Each end of a wedge's hinge tube needs a piece that holds its bearing bush. The robot has two such ends, and we build one robot a year.

Distances are from the robot's centre plane. The steel tube is 31.75 mm outside with a 1.6 mm wall, and ends at 109 mm. The frame rail's inner face is at 114.3 mm. The bush is sintered bronze with an 8 mm bore, 12 mm outside and 12 mm long overall; its flange, 16 mm across and 2 mm thick, must end at 113 mm.

The wedge is welded together, which pulls it out of line, yet both bushes must run on one axis. Each bush carries 1.1 kN in bursts while the wedge swings. The robot works indoors.

Welding decides this part. It is turned from S355 bar, which welds to the tube, and its 12 mm bore is reamed in line with the opposite one only after the wedge has been welded.

A 28.4 mm spigot, 10 mm long, centres it in the tube's 28.55 mm bore, with a 0.8 mm chamfer to start it. A 2 mm flange stops against the tube's end and puts the outer face at 111 mm, where the bush's flange seats. The flange is 31.25 mm across, 0.25 mm inside the tube all round, which leaves a small step for the weld.

The bore runs right through, so the reamer can pass, and holds 10 mm of bush. A 0.5 mm chamfer leads the bush in. With 8.2 mm of metal round the bore, 1.1 kN is no concern.

The model, in build123d:

```python
"""Hinge plug. Its outer face is z = 0."""

from build123d import *

LEAD_IN, BORE_LEAD_IN = 0.8, 0.5  # chamfers on spigots and in seats
HINGE_TUBE_D, HINGE_TUBE_WALL = 31.75, 1.6
PLUG_FLANGE, PLUG_SPIGOT, PLUG_D = 2, 10, HINGE_TUBE_D - 2 * HINGE_TUBE_WALL - 0.15
PLUG_FLANGE_D = HINGE_TUBE_D - 0.5
BUSH_D = 12
DOWN = (Align.CENTER, Align.CENTER, Align.MAX)

with BuildPart() as plug:
    Cylinder(PLUG_FLANGE_D / 2, PLUG_FLANGE, align=DOWN)
    Cylinder(PLUG_D / 2, PLUG_FLANGE + PLUG_SPIGOT, align=DOWN)
    chamfer(plug.edges().sort_by(Axis.Z)[0], LEAD_IN)
    CounterSinkHole(BUSH_D / 2, BUSH_D / 2 + BORE_LEAD_IN, counter_sink_angle=90)

result = plug.part
```
